Frame for a spin coater's hinged lid. Origin: spindle axis, frame's underside; y backward.
- Inside, going up: bowl flange ⌀278 to z 2.8; gasket 3.7; clamp ring ⌀284×3, eight M3 on ⌀274.5; glass ⌀262×4 between 1 mm sponges; trim ring ⌀260×5, collar ⌀266×3.
- Hinges: axis y 149.5, z 7; leaves 47×13.5×2.5 at x ±72, M4 36 apart at z 14; blocks x ±60–111, their toes from y 132.5, with screw heads to z 6, their knuckles from y 145.5, to z 11.
- Springs: x ±111–152, from y 130, pressing up at z 15.
- Handle: two M3, x ±30, z 15.
- Lock striker: M3 at (155, 12), (155, 22), z 7; round its tongue a kerb on the deck, x 146–164, y −11 to 6, stands up to z 3.
- Magnets: ⌀12×3 at (±100, −137), ⌀4×2 at (155, −32); bumpers ⌀8 at (±120, −138).

Fittings weigh 0.85 kg. Springs lift with 2.3 N m shut, 0.3 at 100°; hinge friction holds 1.5. It must stay where it is left. Solvents splash it. 150 a year, no tooling.

The lid must hold a window and many small fittings, yet be light enough for its hinges. One plate of 6061, milled and powder-coated, gives every seat its place without tooling.

The stack sets the thickness: 2.8 + 3.7 + 3 + 1 + 4 + 1 + 5 = 20.5 mm, plus 1.5 by which the trim ring lies sunk, makes 22. The bore steps from 284.8 to 266.4 to 260.5; the top lip, 3.5 mm thick, holds the trim ring's collar.

Four corner pockets leave a 3 mm skin and save 320 cm³, about 0.86 kg. The frame then weighs about 1.25 kg, and the lid makes 2.1 × 9.81 × 0.15 = 3.1 N m. Near 25° open the springs leave most to friction: 2.8 − 1.8 = 1.0. Solid, it would need about 2.2 and would sink.

The rear edge has flush seats for the leaves, pockets over the hinge blocks and notches whose roofs take the springs. A shallow notch under the handle makes room for fingers.

The model, in CadQuery:

```python
"""Lid."""

import math
import cadquery as cq


def sin(degrees):
    return math.sin(math.radians(degrees))


def cos(degrees):
    return math.cos(math.radians(degrees))


def both_sides(points):
    """Places on the right, then their mirror images."""
    return [(side * x, y) for side in (1, -1) for x, y in points]


def circle(diameter, count, start=0, at=(0, 0)):
    """Even places on a pitch circle."""
    return [(at[0] + diameter / 2 * cos(start + 360 * k / count), at[1] + diameter / 2 * sin(start + 360 * k / count)) for k in range(count)]


PITCH = {2.5: 0.45, 3: 0.5, 4: 0.7, 5: 0.8, 6: 1.0, 8: 1.25}
CLEAR = {2.5: 2.9, 3: 3.4, 4: 4.5, 5: 5.5, 6: 6.6, 8: 9.0}
TOP_Z = 319
LID_SIZE, LID_T, LID_R, LID_EDGE_R, LID_Z = (334, 290), 22, 8, 2, 320
LID_SKIN, LID_POCKET, LID_BRIDGE, LID_WALL, POCKET_R = 3, (162, 129), 72, 4, 5.5
TRIM_D = 260
MOUTH_EDGE_R = 3
LID_BORE, WINDOW_BORE, TRIM_LIP = TRIM_D + 0.5, 266.4, 3.5
RING_D = 284
RING_SEAT = 9.5
RING_BORE, RING_SCREWS, RING_THREAD = RING_D + 0.8, circle(274.5, 8, 22.5), 6.5
HANDLE_Z = 335
FINGER_NOTCH = (84, 30, 3)  # in the lid's lower edge, under the handle
HANDLE_SCREWS = circle(60, 2)
HANDLE_WALL = 7
HANDLE_POCKET = (14, 20, 18.5)
BUMPERS, BUMPER_SEAT = [(120, -138), (-120, -138)], (8.5, 2)
LID_SWITCH = (155, -32)
SWITCH_MAGNET = (4, 2)
CATCHES, CATCH_MAGNET = [(100, -137), (-100, -137)], (12, 3)  # pairs, each of about 14 N, that draw the lid down on its gasket
SWITCH_SEAT, CATCH_SEAT = [(diameter + 0.2, depth) for diameter, depth in (SWITCH_MAGNET, CATCH_MAGNET)]
HINGE_X = 72
HINGE_Z = 327
HINGE_LEAF = 2.5
LEAF_HEIGHT = 13.5
FOOT_START = -12
LEAF_SEAT, LEAF_SEAT_Y, LEAF_DROP = (52, 14), LID_SIZE[1] / 2 - HINGE_LEAF, 2.5  # the leaves lie flush in the lid's rear edge
LEAF_SCREW_X, LEAF_SCREW_Z = 18, 334
TOE_POCKET = (62, 28, 7.5)
LEAF_SCREWS = [(h * HINGE_X + s * LEAF_SCREW_X, LEAF_SCREW_Z) for h in (1, -1) for s in (1, -1)]
LUG_X = 32
LUG_W = 7
ARBOR_LENGTH = 39
SPRING_X, SPRING_NOTCH = HINGE_X + LUG_X + LUG_W + ARBOR_LENGTH / 2, (ARBOR_LENGTH + 6, 46, 2 * HINGE_Z - TOP_Z - LID_Z)
LOCK_AT = (155, 0)
LOCK_R = 3
STRIKER_SCREWS = [(0, 12), (0, 22)]
STRIKER_SEAT, STRIKER_SEAT_Y = (20, 42, 7), 9
M3_DEPTH = 7


def moved(points, at):
    return [(x + at[0], y + at[1]) for x, y in points]


def level(z):
    return cq.Workplane("XY", origin=(0, 0, z))


def upright(y):
    """A plane across the machine at y, on which places are (x, z). It looks to the front."""
    return cq.Workplane("XZ", origin=(0, y, 0))


def rounded(plane, size, radius, points, depth):
    """Blocks with round corners, along the plane's normal."""
    sketch = cq.Sketch().push(points).rect(*size[:2]).reset().vertices().fillet(radius)
    return plane.placeSketch(sketch).extrude(depth)


def holes(plane, points, diameter, depth):
    """Holes from a plane: along its normal, or against it if the depth is negative."""
    return plane.pushPoints(points).circle(diameter / 2).extrude(depth)


def tapped(plane, points, size, depth):
    """Blind tapped holes, drilled three pitches deeper than the thread."""
    thread = holes(plane, points, size, depth)
    drill = holes(plane, points, round(size - PITCH[size], 2), depth + math.copysign(3 * PITCH[size], depth))
    return thread.union(drill)


def lid_pockets():
    """The four corner pockets that lighten the lid"""
    depth = LID_T - LID_SKIN
    return (
        cq.Workplane("XY")
        .box(LID_POCKET[0], LID_POCKET[1] - LID_BRIDGE / 2, depth, centered=False)
        .translate((0, LID_BRIDGE / 2, 0))
        .cut(cq.Workplane("XY").circle(RING_D / 2 + LID_WALL).extrude(depth))
        .edges("|Z")
        .fillet(POCKET_R)
        .mirror("YZ", union=True)
        .mirror("XZ", union=True)
    )


def handle_pockets():
    """Room for the heads of the handle's screws"""
    places = moved(HANDLE_SCREWS, (0, HANDLE_WALL + (HANDLE_POCKET[1] - LID_SIZE[1]) / 2))
    return rounded(level(0), HANDLE_POCKET, POCKET_R, places, HANDLE_POCKET[2])


LID_FRONT, LID_BACK = upright(-LID_SIZE[1] / 2), upright(LID_SIZE[1] / 2)
HANDLE_HOLES, LEAF_HOLES, LEAF_THREAD = moved(HANDLE_SCREWS, (0, HANDLE_Z - LID_Z)), moved(LEAF_SCREWS, (0, -LID_Z)), 9


def leaf_seats():
    places = circle(2 * HINGE_X, 2, at=(0, HINGE_Z - LEAF_DROP + LEAF_HEIGHT / 2 - LID_Z))
    return rounded(LID_BACK, LEAF_SEAT, 3, places, HINGE_LEAF)


def finger_notch():
    return rounded(level(0), FINGER_NOTCH, POCKET_R, [(0, -LID_SIZE[1] / 2)], FINGER_NOTCH[2])


def striker_seat():
    return rounded(level(0), STRIKER_SEAT, LOCK_R, [(LOCK_AT[0], LOCK_AT[1] + STRIKER_SEAT_Y)], STRIKER_SEAT[2])


def spring_notches():
    """Room for the springs in the lid's rear edge; their upper legs bear on its roof"""
    return rounded(level(0), SPRING_NOTCH, POCKET_R, both_sides([(SPRING_X, LID_SIZE[1] / 2)]), SPRING_NOTCH[2])


def toe_pockets():
    """Room for the toes of the hinge blocks and their screws"""
    places = both_sides([(HINGE_X + FOOT_START - 2 + TOE_POCKET[0] / 2, LID_SIZE[1] / 2)])
    return rounded(level(0), TOE_POCKET, POCKET_R, places, TOE_POCKET[2])


result = (
    cq.Workplane("XY")
    .rect(*LID_SIZE)
    .extrude(LID_T)
    .edges("|Z")
    .fillet(LID_R)
    .faces(">Z")
    .edges()
    .fillet(LID_EDGE_R)
    .cut(holes(level(0), [(0, 0)], LID_BORE, LID_T))
    .faces(">Z")
    .edges(cq.selectors.RadiusNthSelector(-1))
    .fillet(MOUTH_EDGE_R)
    .cut(holes(level(0), [(0, 0)], WINDOW_BORE, LID_T - TRIM_LIP))
    .cut(holes(level(0), [(0, 0)], RING_BORE, RING_SEAT))
    .cut(lid_pockets())
    .cut(handle_pockets())
    .cut(spring_notches())
    .cut(toe_pockets())
    .cut(holes(LID_FRONT, HANDLE_HOLES, CLEAR[3], -HANDLE_WALL - 1))
    .cut(tapped(level(RING_SEAT), RING_SCREWS, 3, RING_THREAD))
    .cut(leaf_seats())
    .cut(tapped(upright(LEAF_SEAT_Y), LEAF_HOLES, 4, LEAF_THREAD))
    .cut(holes(level(0), BUMPERS, *BUMPER_SEAT))
    .cut(holes(level(0), CATCHES, *CATCH_SEAT))
    .cut(holes(level(0), [LID_SWITCH], *SWITCH_SEAT))
    .cut(finger_notch())
    .cut(striker_seat())
    .cut(tapped(level(STRIKER_SEAT[2]), moved(STRIKER_SCREWS, LOCK_AT), 3, M3_DEPTH))
)
```
